- Rotating body of a robot arm; 1,500 a year. Datum: waist axis at the table's top; x forward, y left, z up, mm.
- Table: sixteen M16 and two 12 mm pins on a 568 circle; dome 392 across, 48 high with screws.
- Waist motor: 174 square, x −153, z 127 to 482, lowered from above onto a table post 178 square.
- Shoulder axis x 215, z 747. Two reducers seat from outside at y ±175: 284 spigot, sixteen M12 on 304, 10,000 N m peak each. Between them turn hubs 272 wide: the lower arm's (J2) on the right, the crank's (J3) on the left. The crank reaches back, and dips into the body until it meets its stop, 25° below level.
- Balancer pins: 40 diameter, 230 above the shoulder, outer faces y ±250, 9 kN each.
- Stops, (x, y, z): (417, 0, 562), 0.4 kJ; (−78, 135, 286) and (−17, −88, 598), 2.5 kJ.
- Lifting brackets: y ±275, M16 at (±160, 142) and (±200, 70) from the shoulder.
- Cables rise inside; covers at y ±236.

A hollow body with two tall cheeks, a motor bay and a cable way suits a cored sand casting. Ductile iron, because the stops strike it; grey iron could crack.

The walls are 15 mm, on a foot flange 27 mm thick and 604 mm across. The rear is open round the motor, so it can be lowered in and cooled. The cheeks stand 284 mm apart, 6 mm clear of the hubs on each side.

At peak torque each reducer screw sees 10,000 / (0.152 × 16) = 4.1 kN sideways, which clamping friction has to carry. Each spigot bore is 33 mm long. Both are milled with stock, then ground in one holding, so that the two drives share an axis.

The balancer ears are 50 mm thick at their pins. A cast shelf from wall to wall bears one large stop, and a ledge joined to the rear wall and right cheek takes the other. Windows in both sides give access to the cables.

The part in CadQuery (millimetres):

```python
"""Turret. Here z counts from the floor: the table's top, the brief's datum, is at z = 303."""

import math
import cadquery as cq

SHOULDER_X, SHOULDER_Z = 215, 1050
LEAN = 70
PITCH = 1
EAR_H = 230
J2_STOP = -3
J3_STOP = -24
WEB_LOW = -214  # the crank's lower edge
DRAFT, STOCK, LEAD = 1, 3, 0.8  # pattern draft, machining stock, lead-in chamfer
PITCHES = {5: 0.8, 6: 1, 8: 1.25, 10: 1.5, 12: 1.75, 16: 2, 20: 2.5}
CLEAR = {5: 5.5, 6: 6.6, 8: 9, 10: 11, 12: 13.5, 16: 17.5, 20: 22}
REAM_STOCK = 0.3
CLAMP_HOLE = 8.5  # holds a casting on its machining fixture


def facing(x_dir, z_dir):
    return lambda x=0, y=0, z=0: cq.Location(cq.Plane((x, y, z), x_dir, z_dir))


up, down = facing((1, 0, 0), (0, 0, 1)), facing((1, 0, 0), (0, 0, -1))
right, left = facing((1, 0, 0), (0, -1, 0)), facing((1, 0, 0), (0, 1, 0))
SIDES = ((right, -1), (left, 1))
AXIS = [(0, 0)]
BUFFER_STUD = 10  # J2's front stop takes 0.4 kJ, that is 60 degrees a second; the controller has 10 degrees before it to brake in
MAIN_BUFFER_D, MAIN_BUFFER_H, MAIN_BUFFER_STUD = 80, 80, 12


def polar(r, degrees):
    return r * math.cos(math.radians(degrees)), r * math.sin(math.radians(degrees))


def ring(d, count, first=0.5):
    return [polar(d / 2, 360 * (k + first) / count) for k in range(count)]


def grid(length, width):
    return [(a * length / 2, b * width / 2) for a in (-1, 1) for b in (-1, 1)]


def oblong(u0, u1, v0, v1, r=0):
    return [(u0, v0, r), (u1, v0, r), (u1, v1, r), (u0, v1, r)]


def put(place, part):
    return cq.Workplane(obj=part.val().moved(place))


def together(parts):
    return cq.Workplane().add([part.val() for part in parts])


def outline(points, plane="XY"):
    """A closed wire from corners (u, v, radius), anticlockwise, each with its rounding if it has one."""
    points = [(*p, 0)[:3] for p in points]
    if sum(a[0] * b[1] - a[1] * b[0] for a, b in zip(points, points[1:] + points[:1])) < 0:
        points = points[::-1]
    arcs = []  # start, middle and end of the arc at each corner
    for before, (u, v, r), after in zip(points[-1:] + points, points, points[1:] + points[:1]):
        at = cq.Vector(u, v, 0)
        a = (cq.Vector(before[0], before[1], 0) - at).normalized()
        b = (cq.Vector(after[0], after[1], 0) - at).normalized()
        half, inward = math.acos(a.dot(b)) / 2, (a + b).normalized()
        middle = at + inward * (r / math.sin(half) - r)
        arcs.append((at + a * (r / math.tan(half)), middle, at + b * (r / math.tan(half))))
    last = arcs[-1][2]
    path = cq.Workplane(plane).moveTo(last.x, last.y)
    for start, middle, end in arcs:
        if (start - last).Length > 1e-6:
            path = path.lineTo(start.x, start.y)
        if (end - start).Length > 1e-6:
            path = path.threePointArc((middle.x, middle.y), (end.x, end.y))
        last = end
    return path.close()


def disc(r, u=0, v=0):
    return cq.Workplane().moveTo(u, v).circle(r)


def slab(shape, y0, y1, edge=0, parting=0):
    """An outline in x and z drawn out across the robot to both sides of the parting, with draft and rounded edges."""
    wire = (shape if isinstance(shape, cq.Workplane) else outline(shape)).val()
    halves = []
    for reach in (parting - y0, parting - y1):
        if reach:
            half = cq.Workplane(obj=wire).toPending().extrude(abs(reach), taper=DRAFT)
            if edge:
                half = half.faces(">Z").edges().fillet(edge)
            halves.append(half if reach > 0 else half.mirror("XY"))
    return put(right(0, parting, 0), halves[0].union(halves[1]) if halves[1:] else halves[0])


def rod(place, d, low, high):
    return put(place, cq.Workplane(origin=(0, 0, low)).circle(d / 2).extrude(high - low))


def block(x0, x1, y0, y1, z0, z1):
    return cq.Workplane(origin=(x0, y0, z0)).box(x1 - x0, y1 - y0, z1 - z0, centered=False)


def spun(points):
    """A body turned about z from corners (radius, z), each with its rounding if it has one."""
    return outline(points, "XZ").revolve(360, (0, 0, 0), (0, 1, 0))


def dimple(place, d, depth, corner=3):
    return put(place, spun([(0, -depth), (d / 2, -depth, corner), (d / 2 + 0.15 * (depth + 10), 10), (0, 10)]))


def blended(body, boss, r):
    """The body with a boss on it, and a fillet all along the seam between them."""
    joined = body.union(boss)
    old = cq.Compound.makeCompound([*body.edges().vals(), *boss.edges().vals()])
    seam = joined.edges().filter(lambda e: old.distance(cq.Vertex.makeVertex(*e.positionAt(0.5).toTuple())) > 0.01)
    return seam.fillet(r)


def seat(place, d, height, mouth=0):
    """The room of a seat, with a lead-in if it has a mouth."""
    r = d / 2
    wall = [(r, 0), (r, mouth - LEAD), (r + LEAD, mouth), (r + LEAD, height)] if mouth else [(r, 0), (r, height)]
    return put(place, spun(wall + [(0, height), (0, 0)]))


def holes(place, points, d, depth, kind="drill"):
    """The room of each hole of a pattern."""
    r, pitch = d / 2, PITCHES.get(d, 0)
    deep = depth + {"tap": 3 * pitch, "ream": 0.6, "drill": 0}[kind]
    core = r - {"tap": pitch, "ream": REAM_STOCK, "drill": 0}[kind] / 2
    sized = [(r, -depth), (core, -depth)] if kind != "drill" else []
    hole = spun([(0, 0.5), (r, 0.5)] + sized + [(core, -deep), (0, -deep - 0.6 * core)])
    return [put(place * cq.Location((u, v, 0)), hole) for u, v in points]


def section(z, x0, x1, y0, y1, power):
    """A full, rounded section at height z. Both halves lean in from y = 0, the parting."""
    x, half, edges = (x0 + x1) / 2, (x1 - x0) / 2, []
    for reach in (y1, y0):
        lean = math.tan(math.radians(1.5 * DRAFT)) * abs(reach)
        turns = [k * math.pi / 400 for k in range(401)]
        rise = [abs(math.sin(t)) ** (2 / power) if 0 < k < 400 else 0 for k, t in enumerate(turns)]
        fine = [cq.Vector(x + (half - lean * r) * math.copysign(abs(math.cos(t)) ** (2 / power), math.cos(t)), reach * r, z) for t, r in zip(turns, rise)]
        run = [0]
        for a, b in zip(fine, fine[1:]):
            run.append(run[-1] + (b - a).Length)
        points = [fine[0]]
        for k in range(1, 16):
            s = run[-1] * k / 16
            i = sum(length <= s for length in run) - 1
            points.append(fine[i] + (fine[i + 1] - fine[i]) * ((s - run[i]) / (run[i + 1] - run[i])))
        points.append(fine[-1])
        ways = [cq.Vector(-lean, way * reach, 0).normalized() * (run[-1] / 16) for way in (1, -1)]
        edges.append(cq.Edge.makeSpline(points, tangents=ways, parameters=[float(k) for k in range(17)], scale=False))
    return cq.Wire.assembleEdges(edges)


def lofted(rows, wall=0, count=18):
    """A smooth body along z through rows (z, x0, x1, y0, y1, fullness); with a wall, the room inside it."""
    rates = [[(v - u) / (b[0] - a[0]) for u, v in zip(a, b)] for a, b in zip(rows, rows[1:])]
    slopes = [rates[0], *([2 * p * q / (p + q) if p * q > 0 else 0 for p, q in zip(a, b)] for a, b in zip(rates, rates[1:])), rates[-1]]
    wires = []
    for i in range(count):
        z = rows[0][0] + i * (rows[-1][0] - rows[0][0]) / (count - 1)
        k = min(sum(row[0] <= z for row in rows), len(rows) - 1) - 1
        h = rows[k + 1][0] - rows[k][0]
        t = (z - rows[k][0]) / h
        _, x0, x1, y0, y1, power = [(1 + 2 * t) * (1 - t) ** 2 * a + t * (1 - t) ** 2 * h * p + t * t * (3 - 2 * t) * b + t * t * (t - 1) * h * q
                                    for a, b, p, q in zip(rows[k], rows[k + 1], slopes[k], slopes[k + 1])]
        wires.append(section(z, x0 + wall, x1 - wall, y0 + wall, y1 - wall, power))
    return cq.Workplane(obj=cq.Solid.makeLoft(wires))


GRIP_RIM = 3
GRIP_REACH = 14
BAR_D = 18
PAD_W = 24
PAD_T = 20
HARNESS_Y = -19


def grip(d, x, y, z, heading, roll=0, turn=0):
    """The place of a clamp's tapped hole. The harness heads so many degrees above x. The clamp is rolled about it, and turned to bring its tab to the other side."""
    place = cq.Location((x, y, z), (0, 1, 0), -heading)
    turned = place * cq.Location((0, 0, 0), (1, 0, 0), roll) * cq.Location((0, 0, 0), (0, 0, 1), turn)
    return turned * cq.Location((0, d / 2 + GRIP_REACH, -d / 2 - GRIP_RIM))


def grip_bar(d, place):
    span = d + 2 * GRIP_REACH
    x, _, z = (place * cq.Location((0, -span, -PAD_T / 2))).toTuple()[0]
    pad = outline(oblong(-PAD_W / 2, PAD_W / 2, -span - PAD_W / 2, PAD_W / 2, 8)).extrude(-PAD_T)
    return together([rod(right(x, 0, z), BAR_D, -300, 300), put(place, pad)])


MAIN_RV_D, MAIN_RV_SPIGOT, MAIN_RV_BOLTS = 325, 284, ring(304, 16)  # the RV-500N size, 137.5 long
TABLE_TOP = 303
TURRET_BOLTS, TURRET_DOWELS = ring(568, 16), ring(568, 2)
TURRET_R, TURRET_FLANGE, TURRET_WALL = 302, 330, 15
CHEEK_IN, CHEEK_OUT, CHEEK_R = 142, 232, 204
REDUCER_Y, EAR_Y, PAD_Y, COVER_Y = 175, 250, 275, 236
COLUMN = [(425, -20, 290, -170, 170, 3), (470, -48, 338, -200, 200, 3.8), (570, -52, 346, -205, 205, 4), (680, -52, 366, -209, 209, 4.2),
          (790, -50, 420, -215, 215, 4.6), (850, -35, 448, -221, 221, 5), (940, 2, 421, -229, 229, 6.6)]
CHEEKS = [(SHOULDER_Z + z, SHOULDER_X - x, SHOULDER_X + x, -CHEEK_OUT, CHEEK_OUT, 7) for x, z in (polar(CHEEK_R, a) for a in (0, 15, 30, 45, 60, 70))]
DRUM = [(238, TURRET_FLANGE, 10), (228, 625, 50), (150, 690, 40), (0, 690)]
THROAT = [(485, 815, 5), (485, 1400, 20), (-110, 1400, 20), (-110, 815, 5), (280, 815, 60), (345, 884, 12), (385, 890, 12)]
BUFFER_FACE = cq.Location((417, 0, 865), (0, 1, 0), math.degrees(math.atan2(3, 4)))
CRANK_ROOM, CRANK_FOOT_X, CRANK_FOOT_Y = 36, -460, 135  # room for the crank's overrun, and where its foot meets the buffer
CRANK_AT_STOP = cq.Location((SHOULDER_X, 0, SHOULDER_Z), (0, 1, 0), J3_STOP - PITCH) * cq.Location((0, 0, WEB_LOW - CRANK_ROOM))
CRANK_BUFFER = CRANK_AT_STOP * up(CRANK_FOOT_X, CRANK_FOOT_Y, CRANK_ROOM - MAIN_BUFFER_H)
ARM_BACK, ARM_PAD_Y, ARM_PAD_Z = -130, -88, 178  # the lower arm's rear face, and its buffer's place there
ARM_AT_STOP = cq.Location((SHOULDER_X, 0, SHOULDER_Z), (0, 1, 0), J2_STOP - LEAN) * cq.Location((ARM_BACK - MAIN_BUFFER_H, 0, ARM_PAD_Z))
LEDGE = [(0, -46, 5), (0, 44, 4), (-22, 44, 10), (-100, 6, 5), (-93, -20, 5), (-26, -46, 10)]
EAR = [(-95, 150, 12), (95, 150, 12), (42, EAR_H + 54, 46), (-42, EAR_H + 54, 46)]
FORK_PAD = [(172, 42, 12), (226, 50, 14), (210, 120, 60), (168, 174, 14), (122, 142, 12)]
FORK_BOLTS = [(160, 142), (200, 70)]
PLATE_X, PLATE_Z, PLATE_BOLTS = 196, 745, grid(100, 140)
HATCH_X, HATCH_Z, HATCH_BOLTS = 42, 650, grid(140, 170)
BOSS_X, BOSS_Z = 245, 478
HARNESS_D = 40
TURRET_GRIP = grip(HARNESS_D, 142, HARNESS_Y, 700, 84, roll=90, turn=180)  # reached through the front window on the right side
TURRET_CLAMPS, CHEEK_CLAMPS = ring(544, 8)[1:-1], ring(310, 8, 0)
EAR_PIN_D, EAR_T = 40, 50


def shoulder_face(face, y, x=0, z=0):
    return face(SHOULDER_X + x, y, SHOULDER_Z + z)


TURRET_SEATS = [seat(down(z=TABLE_TOP), 2 * TURRET_R + 4, STOCK + 1)]
TURRET_HOLES = [*holes(down(z=TABLE_TOP + 7), TURRET_CLAMPS, CLAMP_HOLE, 22),
                *holes(right(HATCH_X, -COVER_Y, HATCH_Z), HATCH_BOLTS, 8, 16, "tap"),
                *holes(up(z=TURRET_FLANGE), TURRET_BOLTS, CLEAR[16], 32),
                *holes(up(z=TURRET_FLANGE), TURRET_DOWELS, 12, 30, "ream"),
                *holes(TURRET_GRIP, AXIS, 8, PAD_T + 3, "tap"),
                *holes(BUFFER_FACE, AXIS, BUFFER_STUD, 34, "tap"),
                *holes(CRANK_BUFFER, AXIS, MAIN_BUFFER_STUD, 32, "tap")]
for face, side in SIDES:
    TURRET_SEATS += [*(seat(shoulder_face(face, side * PAD_Y, way * 178, 106), 146, STOCK + 1) for way in (-1, 1)),
                     seat(shoulder_face(face, side * EAR_Y, 0, EAR_H), 88, STOCK + 1),
                     seat(shoulder_face(face, side * (EAR_Y - EAR_T - 1), 0, EAR_H), EAR_PIN_D, EAR_T + 2, mouth=EAR_T + 1),
                     seat(shoulder_face(face, side * REDUCER_Y), MAIN_RV_D + 3, STOCK + 1),
                     seat(shoulder_face(face, side * (CHEEK_IN - 1)), MAIN_RV_SPIGOT, 35, mouth=34)]
    TURRET_HOLES += [*holes(face(BOSS_X, side * 214, BOSS_Z), AXIS, CLAMP_HOLE, 60),
                     *holes(face(PLATE_X, side * COVER_Y, PLATE_Z), PLATE_BOLTS, 8, 54, "tap"),
                     *holes(shoulder_face(face, side * (REDUCER_Y - 9)), CHEEK_CLAMPS, CLAMP_HOLE, 27),
                     *holes(shoulder_face(face, side * REDUCER_Y), MAIN_RV_BOLTS, 12, 37, "tap"),
                     *holes(shoulder_face(face, side * PAD_Y), [(way * x, -side * z) for x, z in FORK_BOLTS for way in (-1, 1)], 16, 28, "tap")]

w, shoulder = TURRET_WALL, cq.Location((SHOULDER_X, 0, SHOULDER_Z))

skin = spun([(0, TABLE_TOP + 3), (262, TABLE_TOP + 3), (264, TABLE_TOP - STOCK), (TURRET_R, TABLE_TOP - STOCK), (TURRET_R, TURRET_FLANGE, 4), *DRUM])
skin = skin.union(lofted(COLUMN + CHEEKS, count=32))
pads = [slab([(way * x, z, r) for x, z, r in FORK_PAD], -PAD_Y - STOCK, PAD_Y + STOCK) for way in (-1, 1)]
for boss in (slab(EAR, -EAR_Y - STOCK, EAR_Y + STOCK, 6), *pads):
    skin = blended(skin, put(shoulder, boss), 10)
skin = (
    skin.union(put(ARM_AT_STOP, slab(LEDGE, -CHEEK_IN - 12, 0, 3)))
    .union(slab(oblong(PLATE_X - 68, PLATE_X + 68, PLATE_Z - 88, PLATE_Z + 88, 16), -COVER_Y, COVER_Y, 3))
    .union(slab(oblong(HATCH_X - 90, HATCH_X + 100, HATCH_Z - 105, HATCH_Z + 105, 16), -COVER_Y, 0, 3))
    .union(slab(oblong(BOSS_X - 48, BOSS_X + 48, BOSS_Z - 34, BOSS_Z + 34, 14), -214, 214, 6))
    .cut(together([slab(oblong(BOSS_X + 16, BOSS_X + 40, BOSS_Z - 45, BOSS_Z + 16, 5), *sorted((side * 207, side * 220)), 2, side * 220) for _, side in SIDES]))  # a notch in each boss
    .cut(together([dimple(shoulder_face(face, side * 280), 336, 280 - REDUCER_Y - STOCK) for face, side in SIDES]))
    .cut(together([dimple(down(x, y, TABLE_TOP), 22, 7, 0) for x, y in TURRET_CLAMPS]))
    .cut(together([dimple(shoulder_face(face, side * REDUCER_Y, x, z), 18, 9, 0) for x, z in CHEEK_CLAMPS for face, side in SIDES]))
)

room = (
    spun([(0, 250), (238 - w, 250), (238 - w, TURRET_FLANGE), (228 - w, 618, 40), (145, 690 - w, 30), (0, 690 - w)])
    .union(lofted([(445, -30, 305, -180, 180, 3.3), (485, -48, 338, -200, 200, 3.8), *COLUMN[2:-1]], w))
    .union(slab(oblong(42, 390, 830, 1010, 32), -198, 198, 26))
    .cut(rod(shoulder_face(right, 0), 376, -300, 300).cut(block(0, 500, w - CHEEK_IN, CHEEK_IN - w, 800, 1300)))
    .cut(slab([(470, 800, 5), (470, 1030, 5), (300, 1030, 5), (300, 815, 5), (364, 878, 20)], -160, 160))
    .cut(block(-300, -52 + w, -300, 100 + w, 425 - w, 720))
    .cut(put(CRANK_BUFFER, block(-110, 66, -30, 120, -28, 0)))  # a shelf from wall to wall bears the crank's buffer
    .union(together([slab(THROAT, -CHEEK_IN, CHEEK_IN), rod(BUFFER_FACE, 58, 0, 20)]))
    .cut(put(ARM_AT_STOP, slab(LEDGE, -CHEEK_IN - 12, 0, 3).cut(block(-120, 50, ARM_PAD_Y + 46, 10, -80, 80))))
    .union(slab(oblong(100, 330, SHOULDER_Z + CHEEK_R - 2, 1380, 10), EAR_T - EAR_Y, 0))
    .union(slab(oblong(110, 325, SHOULDER_Z + EAR_H + 36, 1370, 6), 0, EAR_Y - EAR_T - 1))
    .union(slab(oblong(105, SHOULDER_X + 33, SHOULDER_Z + CHEEK_R - 1, 1375, 10), 0, EAR_Y - EAR_T))  # room for the left ear pin's nut
    .union(outline(oblong(158, 184, SHOULDER_Z + 212, SHOULDER_Z + 256, 6), "YZ").extrude(58).translate((SHOULDER_X + 28, 0, 0)))  # the slot in the left ear
    .union(slab(oblong(-300, -54, 425, 830, 14), -270, 100))  # the J1 motor's bay
    .union(slab(oblong(-256, -54, 260, 470, 8), -100, 100))
    .union(slab(disc(20.5, SHOULDER_X, SHOULDER_Z + EAR_H), -290, 290))
    .union(slab(oblong(-100, 45, 650, 840, 14), 0, CHEEK_IN - 2).cut(block(-120, 60, -1, 68, 600, 900)))  # the crank dips in here
    .union(put(CRANK_AT_STOP, slab([(-625, 0, 14), (-400, 0, 14), (-385, 70, 14), (-560, 140, 14)], 0, CHEEK_IN - 1)))
    .union(rod(CRANK_BUFFER, MAIN_BUFFER_D + 28, 0, 130))  # room for it to bulge
    .cut(rod(CRANK_BUFFER, MAIN_BUFFER_D + 4, -28, 0))
    .union(slab(disc(MAIN_RV_SPIGOT / 2 - 1, SHOULDER_X, SHOULDER_Z), -210, 210))
    .union(slab(oblong(PLATE_X - 44, PLATE_X + 44, PLATE_Z - 68, PLATE_Z + 73, 12), -270, 270))
    .union(slab(oblong(HATCH_X - 60, HATCH_X + 60, HATCH_Z - 76, HATCH_Z + 16, 20), -270, 0))
    .cut(grip_bar(HARNESS_D, TURRET_GRIP))
)

result = skin.cut(room).cut(together(TURRET_SEATS)).cut(together(TURRET_HOLES))
```
